- Job: the wall of a round above ground pool; it carries all the water's sideways pressure. A separate liner seals.
- Heights are from the wall's foot.
- Liner: 7,315 mm inside diameter, 1,321 mm high.
- Foot and top stand in channels 17.4 mm wide inside.
- The ends meet behind a post and are clamped by two bars, 25 mm wide, with 31 bolts of 6.35 mm. The first is at 22 mm; the gaps above are 2 x 20, 8 x 26, 7 x 33, 4 x 42, 4 x 54 and 5 x 71 mm.
- Posts are 142 mm wide and 1,436 mm apart.
- Skimmer at the waterline: 145 mm square opening, twelve screws 60 mm apart round a 180 mm square. Return below it: 62 mm hole. Both stay closed until the owner opens them by hand.
- Load: 13 kPa at the foot, none at the top; factor 1.75.
- Mass: 160 kg at most.
- Presses and rolls take 1,250 mm of width.
- Outdoors all year; 10,000 a year.

The ring must hold 0.013 x 3,657.5 = 47.5 N per mm of height and still be carried by hand. I take prepainted S320GD+Z275, 0.6 mm thick: 79 MPa in the plain sheet and 143 kg. A 0.7 mm sheet would weigh 167 kg.

At 1,321 mm it is too wide for the presses and rolls, so a laser cuts outline and holes, and the ends stay plain. They lap by 38 mm, which leaves 19 mm from the bolts' centres to each edge. The lowest bolt carries 1.5 kN, and its hole bears 2.9. The finishing end steps out over the starting end between 32 and 20 mm from the bolts, so both lie flat under the bars.

The skimmer's opening is centred 650 mm from the seam and 1,165 mm up, the return's at 350 and 1,015 mm, both clear of the posts. Slits 1 mm wide outline them, and two 1.5 mm bridges hold each blank until it is rocked out.

CAD program (CadQuery, mm):

```python
"""Wall, drawn as sprung into its ring on site; it is cut flat and sold coiled. About the pool's axis, with the seam at +y."""

import math
import cadquery as cq

RADIUS = 3657.5  # inside of the wall
REACH = 200  # height of the strip that interrupts the slits at their bridges
WALL_H, WALL_T = 1321, 0.6  # a gauge thicker than a wall whose ends are folded double, since these are plain
LAP, LAP_GAP, STEP = 38, 0.05, (20, 32)  # the finishing end steps out over the starting end, so far from the bolts
SEAM_FOOT = 22  # the lowest bolt takes 1.5 kN brim-full, the others 1.2 at most; a hole bears 2.9
SEAM_RUNS = [(2, 20), (8, 26), (7, 33), (4, 42), (4, 54), (5, 71)]  # count and pitch of the gaps, which widen as the pressure falls
SEAM_GAPS = [pitch for count, pitch in SEAM_RUNS for _ in range(count)]
SEAM_Z = [SEAM_FOOT + sum(SEAM_GAPS[:i]) for i in range(len(SEAM_GAPS) + 1)]
BOLT_HOLE = 7
BAR_T = 2.5
SKIMMER, SKIMMER_R, SKIMMER_AT = 145, 10, (650, 1165)  # knock-out for a standard-mouth (5-3/4 in) through-wall skimmer: from the seam, high
FACEPLATE, FACEPLATE_PITCH = 180, 60  # the square of the skimmer's twelve screws
FACEPLATE_HOLES = [
    point
    for u in (i * FACEPLATE_PITCH - FACEPLATE / 2 for i in range(3))
    for point in [(u, -FACEPLATE / 2), (FACEPLATE / 2, u), (-u, FACEPLATE / 2), (-FACEPLATE / 2, -u)]
]
RETURN_D, RETURN_AT = 62, (350, 1015)  # knock-out for a 1-1/2 in return fitting
SLIT, BRIDGE = 1, 1.5  # a blank rocks on its two bridges under a thumb until they break


def polar(radius, degrees):
    """The point of a circle about the axis so many degrees past its top."""
    angle = math.radians(degrees)
    return radius * math.sin(angle), radius * math.cos(angle)


def arc(length):
    """Degrees of the ring."""
    return math.degrees(length / RADIUS)


def knock_outs(plane):
    """Slits round the skimmer's and the return's opening, each with its place; a bridge above and one below keep the blank in."""
    bridge = plane.rect(BRIDGE, REACH).extrude(2 * BAR_T)
    blank = (
        plane.rect(SKIMMER - 2 * SLIT, SKIMMER - 2 * SLIT)
        .extrude(2 * BAR_T)
        .edges("|Y")
        .fillet(SKIMMER_R - SLIT)
    )
    skimmer = (
        plane.rect(SKIMMER, SKIMMER)
        .extrude(2 * BAR_T)
        .edges("|Y")
        .fillet(SKIMMER_R)
        .cut(blank)
        .cut(bridge)
    )
    inlet = (
        plane.circle(RETURN_D / 2)
        .circle(RETURN_D / 2 - SLIT)
        .extrude(2 * BAR_T)
        .cut(bridge)
    )
    return [(skimmer, SKIMMER_AT), (inlet, RETURN_AT)]


def wall_outline():
    """The sheet in plan: the ring, the step's two arcs and the lap."""
    middle, rise = RADIUS + WALL_T / 2, WALL_T + LAP_GAP
    inner, outer = middle - WALL_T / 2, middle + WALL_T / 2
    end, foot, top = arc(LAP / 2), arc(STEP[1]), arc(STEP[0])

    # half-way up the step, and half the sheet's thickness square to it there
    half = cq.Vector(*polar(middle + rise / 2, arc(sum(STEP) / 2)))
    along = cq.Edge.makeTangentArc(
        cq.Vector(*polar(middle, foot)), cq.Vector(*polar(1, foot - 90)), half
    ).tangentAt(1)
    across = cq.Vector(along.y, -along.x) * (WALL_T / 2)

    return (
        cq.Workplane("XY")
        .moveTo(*polar(outer, end))
        .threePointArc((0, -outer), polar(outer, foot))
        .tangentArcPoint(half + across, relative=False)
        .tangentArcPoint(polar(outer + rise, top), relative=False)
        .threePointArc((0, outer + rise), polar(outer + rise, -end))
        .lineTo(*polar(inner + rise, -end))
        .threePointArc((0, inner + rise), polar(inner + rise, top))
        .tangentArcPoint(half - across, relative=False)
        .tangentArcPoint(polar(inner, foot), relative=False)
        .threePointArc((0, -inner), polar(inner, end))
        .close()
    )


plane = cq.Workplane("XZ", origin=(0, RADIUS + BAR_T, 0))
hole = plane.circle(BOLT_HOLE / 2).extrude(2 * BAR_T)
holes = [(0, z) for z in SEAM_Z] + [(SKIMMER_AT[0] + x, SKIMMER_AT[1] + y) for x, y in FACEPLATE_HOLES]
cuts = [
    shape.translate((0, 0, z)).rotate((0, 0, 0), (0, 0, 1), -arc(s)).val()
    for shape, (s, z) in knock_outs(plane) + [(hole, at) for at in holes]
]
wall = wall_outline().extrude(WALL_H).cut(cq.Compound.makeCompound(cuts))

result = wall
```
